- Closes the rear of a drone's centre box between two plates 36 mm apart. It lets cooling air in and keeps water out.
- Datum: middle of the wall's outer face, on the lower plate.
- M3 screws come from both plates at x = ±66, 5 mm inside the face.
- The plates' edges run straight to x = ±112, then turn 45 degrees outward. The nearest corners of two corner blocks stand at x = ±119.5, 7.7 mm outside the face.
- A speed controller, 66 wide and 19 high, stands 14 mm inside the face and needs the air. Once the filler behind is taken off, the wall must slide out rearward to free it.
- A push button with an M12 barrel and a 14 mm flange sits at x = 88, z = 26.
- A water filler's axis is 40 mm behind the wall, and its splash guard comes within 5 mm of the wall, so expect splashes as well as rain.
- Quantity: 2 a year.

Air has to pass here and water must not, so the path is bent. Eleven slots, 6 x 16 mm, open into a channel 7 mm deep. Behind it stands a baffle 28 mm high, which is 10 mm above the slots' tops. Air climbs over it; water strikes it, runs down a floor that falls 2 mm outward, and leaves by the slots. The trap ends 11.2 mm inside the face, clear of the controller.

I print it in PETG, standing on its lower edge, so that the insert holes come out round. The skin is 2.4 mm thick. The height is 35.8 mm, 0.2 under the gap, so the plates rest on the metal blocks and not on plastic.

Two 9 mm bosses take M3 inserts at both ends. The wall's ends follow the plates outward and are cut square. Sideways they clear the blocks' corners by 0.5 mm, so it slides straight out. The button's hole is 12.4 mm.

Each square end leaves an upright slit beside its block, 1.3 mm wide at the narrowest and 36 mm high, with no trap behind it. Left open, it would let water in, so I cover both from outside with waterproof tape, 15 mm wide and 40 mm long. The wall's end and the block's side lie in one plane there, 1.8 mm apart, so the tape lies flat and sticks to 6.6 mm of each; above and below it laps 2 mm on to the plates' edges. It goes on once the wall is screwed down, and is peeled off before the wall slides out. Fresh tape goes on before the next flight.

The part in CadQuery (millimetres):

```python
"""Rear wall."""

from math import radians, sqrt, tan
import cadquery as cq

SIDES = (-1, 1)
M3 = 3
INSERT_L = {M3: 5}  # heat-set inserts, in holes 1 mm over the thread and 2 mm deeper
LEAD_IN = 0.5
BOX_HALF = 150
BOX_H = 36
WALL_T, WALL_GAP, WALL_SCREW_X, WALL_SCREW_IN, WALL_BOSS_D = 2.4, 0.5, 66, 5, 9
WALL_H = BOX_H - 0.2  # one layer under the gap between the plates
VENT_W, VENT_H, VENT_R, VENT_SILL, VENT_PITCH, VENTS = 6, 16, 1, 2, 10, 11
BAFFLE_GAP, BAFFLE_T, BAFFLE_H, BAFFLE_FALL = 7, 1.8, 28, 2  # water trap behind the slots
BLOCK_R, BLOCK_L, BLOCK_W = 214, 36, 54
BUTTON_D = 12
BUTTON_AT = (88, 26)


def wall():
    """Outer face on y = 0. Both ends turn out along the plates' edges, and are cut square so that the wall slides out between the corner blocks. Tape covers the slits beside them from outside."""
    bend = BOX_HALF - BLOCK_W / sqrt(2)
    reach, blunt = (BLOCK_R - BLOCK_L / 2 - BLOCK_W / 2) / sqrt(2) - WALL_GAP - bend, 0.8
    outer = [(bend, 0), (bend + reach - blunt, blunt - reach), (bend + reach, blunt - reach)]
    inner = [(bend + reach, WALL_T * sqrt(2) - reach), (bend + WALL_T * tan(radians(22.5)), WALL_T)]
    body = (
        cq.Workplane("XY")
        .polyline(outer + inner + [(-x, y) for x, y in reversed(outer + inner)])
        .close()
        .extrude(WALL_H)
    )
    r = WALL_BOSS_D / 2
    boss = (
        cq.Workplane("XY")
        .moveTo(-r, 0)
        .lineTo(-r, WALL_SCREW_IN)
        .threePointArc((0, WALL_SCREW_IN + r), (r, WALL_SCREW_IN))
        .lineTo(r, 0)
        .close()
        .extrude(WALL_H)
    )
    for s in SIDES:
        body = body.union(boss.translate((s * WALL_SCREW_X, 0, 0)))
    body = body.edges("%CIRCLE").chamfer(LEAD_IN)
    depth = INSERT_L[M3] + 2
    for z in (0, WALL_H - depth):
        body = body.cut(
            cq.Workplane("XY", origin=(0, 0, z))
            .pushPoints([(s * WALL_SCREW_X, WALL_SCREW_IN) for s in SIDES])
            .circle((M3 + 1) / 2)
            .extrude(depth)
        )
    return body


def vented_wall():
    """Behind the slots the air climbs over a baffle that stands 10 above them. Water strikes it, and runs out again down the sloping floor."""
    half, back = ((VENTS - 1) * VENT_PITCH + VENT_W) / 2, WALL_T + BAFFLE_GAP
    baffle = cq.Workplane("XY").box(
        2 * (half + BAFFLE_T), back + BAFFLE_T, BAFFLE_H, centered=(True, False, False)
    )
    trap = (
        cq.Workplane("YZ")
        .polyline([(WALL_T, VENT_SILL), (back, VENT_SILL + BAFFLE_FALL), (back, BAFFLE_H), (WALL_T, BAFFLE_H)])
        .close()
        .extrude(half, both=True)
    )
    vents = (
        cq.Workplane("XZ", origin=(0, 0, VENT_SILL + VENT_H / 2))
        .rarray(VENT_PITCH, 1, VENTS, 1)
        .rect(VENT_W, VENT_H)
        .extrude(-WALL_T)
        .edges("|Y")
        .fillet(VENT_R)
    )
    return wall().union(baffle).cut(trap).cut(vents)


button = cq.Workplane("XZ").moveTo(*BUTTON_AT).circle(BUTTON_D / 2 + 0.2).extrude(-WALL_T)

result = vented_wall().cut(button)
```
